All positions are along the tilt axis of a surveying telescope, from the telescope's middle.

- Purpose: hold the bearing that locates the telescope sideways, and carry the board of its direct drive.
- Cast aluminium upright: 40 mm bore, outer face at 43 mm, four M3 threads on a 28 mm radius.
- Bearing: 15 x 32 x 9 mm, from 55 to 64 mm; its outer ring must stay tight.
- Shaft: 18 mm; its 35 mm flange ends at 39 mm. A lip seal, 18 x 26 x 4 mm, belongs just behind the flange.
- Round circuit board: 88 mm, bore 38.2 mm, seated at 46 mm, four M2.5 screws on a 40.5 mm radius. The rotor round it leaves 40 mm free in the middle.
- Loads: half of a 2 kg telescope, 50 N of spring force toward the telescope, 0.2 N m from the motor.
- -20 to +50 C; 2,000 a year.

Bearing, seal, board and upright all have to share one axis, so I make a single turned piece of 6061-T6 and let its diameters do the centring.

A 39.98 mm spigot enters the upright. The flange behind it is 3 mm thick, which sets the board at 46 mm, and 88 mm across, so that it backs the whole board. Its four M3 screws are countersunk, because the board lies flat over them.

A 38 mm neck centres the board and runs on to 63.5 mm round the bearing, with a 3 mm wall. The seat is bored 0.02 mm under the ring. At +50 C aluminium outgrows steel by 32 x 11 x 10⁻⁶ x 30 = 0.011 mm, so the ring stays tight. The shoulder at 55 mm takes the 50 N.

On the inner side a 35.6 mm recess laps over the shaft's flange and shelters the seal in its 26 mm bore.

The model, in build123d:

```python
"""Drive housing."""

import math
from build123d import *

ADD = Mode.ADD
CUT = Mode.SUBTRACT
CLEARANCE = {2: 2.4, 2.5: 2.9, 3: 3.4, 4: 4.5, 6: 6.6}  # ISO 273 medium
COUNTERSINK = 2.24  # ISO 10642 head, in screw diameters
DRAFT = 1
RING_FIT = 0.02
BEARING = (15, 32, 9)  # 6002
ELEVATION_DRIVE_X = 46
NECK_D = 38
SENSOR_D = 88
SENSOR_SCREW_R = 40.5
BEARING_W = 9
WEB_W = 19
SHOULDER_D = 18
TRUNNION_D = 35
TRUNNION_FLANGE = 39
HOUSING_X = 43
HOUSING_PILOT = 40
HOUSING_SCREW_R = 28
AXIS_SEAL = (SHOULDER_D, 26, 4)
GAP_X = 37


def fillets(corners):
    """For each corner (u, v, radius): where its arc starts, its middle, its end and its centre."""
    arcs = []
    for before, corner, after in zip(corners[-1:] + corners[:-1], corners, corners[1:] + corners[:1]):
        at, radius = Vector(*corner[:2]), corner[2] if len(corner) > 2 else 0
        back, on = (Vector(*before[:2]) - at).normalized(), (Vector(*after[:2]) - at).normalized()
        if not radius:
            arcs.append((at, None, at, None))
            continue
        half, inward = math.radians(back.get_angle(on)) / 2, (back + on).normalized()
        centre, reach = at + inward * (radius / math.sin(half)), radius / math.tan(half)
        arcs.append((at + back * reach, centre - inward * radius, at + on * reach, centre))
    return arcs


def outline(corners):
    """The face inside a polygon whose corners are rounded."""
    arcs, edges = fillets(corners), []
    for (start, middle, end, _), following in zip(arcs, arcs[1:] + arcs[:1]):
        if middle is not None:
            edges.append(Edge.make_three_point_arc(start, middle, end))
        edges.append(Edge.make_line(end, following[0]))
    return Face(Wire(edges))


def polar(radius, angle):
    return radius * math.cos(math.radians(angle)), radius * math.sin(math.radians(angle))


def ring_of(radius, count, first=0):
    return [polar(radius, first + 360 * k / count) for k in range(count)]


def lean(depth, draft=DRAFT):
    return abs(depth) * math.tan(math.radians(draft))


def level(z):
    return Plane.XY.offset(z)


def rods(plane, places, d, depth, draft=0, end_d=None):
    """Round posts or holes from a plane, narrowing by the draft or to a given diameter."""
    end_d = d - 2 * lean(depth, draft) if end_d is None else end_d
    feet = [Plane(plane.from_local_coords((u, v, 0)), x_dir=plane.x_dir, z_dir=plane.z_dir * math.copysign(1, depth)) for u, v in places]
    return [Solid.make_cylinder(d / 2, abs(depth), foot) if end_d == d else Solid.make_cone(d / 2, end_d / 2, abs(depth), foot) for foot in feet]


def holes(plane, places, d, depth, draft=0, end_d=None):
    add(rods(plane, places, d, depth, draft, end_d), mode=CUT)


def countersunk(plane, places, size, depth):
    holes(plane, places, CLEARANCE[size], depth)
    holes(plane, places, COUNTERSINK * size, math.copysign(COUNTERSINK * size - CLEARANCE[size], depth) / 2, end_d=CLEARANCE[size])


def turned(profile, plane=Plane.XZ, mode=ADD):
    """Revolves a profile of (diameter, height) about the plane's second axis."""
    revolve(plane * outline([(p[0] / 2, *p[1:]) for p in profile]), Axis(plane.origin, plane.y_dir), mode=mode)


def chamfered(profile):
    """The plain points of a turned profile whose corners (diameter, height, size) are chamfered."""
    points = []
    for before, corner, after in zip(profile[-1:] + profile[:-1], profile, profile[1:] + profile[:1]):
        at = Vector(corner[0] / 2, corner[1])
        ends = [at + (Vector(p[0] / 2, p[1]) - at).normalized() * corner[2] for p in (before, after)] if len(corner) > 2 else [at]
        points += [(2 * p.X, p.Y) for p in ends]
    return points


SENSOR_SCREWS = ring_of(SENSOR_SCREW_R, 4, 45)
SEAL_X = TRUNNION_FLANGE + 0.8
HOUSING_ROOT = [(AXIS_SEAL[1], SEAL_X, 0.3), (TRUNNION_D + 0.6, SEAL_X), (TRUNNION_D + 0.6, GAP_X + 0.6, 0.3), (HOUSING_PILOT - 0.02, GAP_X + 0.6, 0.5), (HOUSING_PILOT - 0.02, HOUSING_X)]
DRIVE_HOUSING = HOUSING_ROOT + [(SENSOR_D, HOUSING_X, 0.3), (SENSOR_D, ELEVATION_DRIVE_X, 0.3), (NECK_D, ELEVATION_DRIVE_X), (NECK_D, ELEVATION_DRIVE_X + WEB_W - 1.5, 0.4),
                                (BEARING[1] - RING_FIT, ELEVATION_DRIVE_X + WEB_W - 1.5, 0.5), (BEARING[1] - RING_FIT, ELEVATION_DRIVE_X + BEARING_W), (AXIS_SEAL[1], ELEVATION_DRIVE_X + BEARING_W)]
HOUSING_SCREWS = ring_of(HOUSING_SCREW_R, 4)
HOUSING_SINKS = (level(ELEVATION_DRIVE_X), HOUSING_SCREWS, 3, HOUSING_X - ELEVATION_DRIVE_X)
HOUSING_TAPS = (level(ELEVATION_DRIVE_X), SENSOR_SCREWS, 2.5, HOUSING_X - ELEVATION_DRIVE_X)

with BuildPart() as housing:
    turned(chamfered(DRIVE_HOUSING))
    countersunk(*HOUSING_SINKS)
    holes(*HOUSING_TAPS)

result = housing.part
```
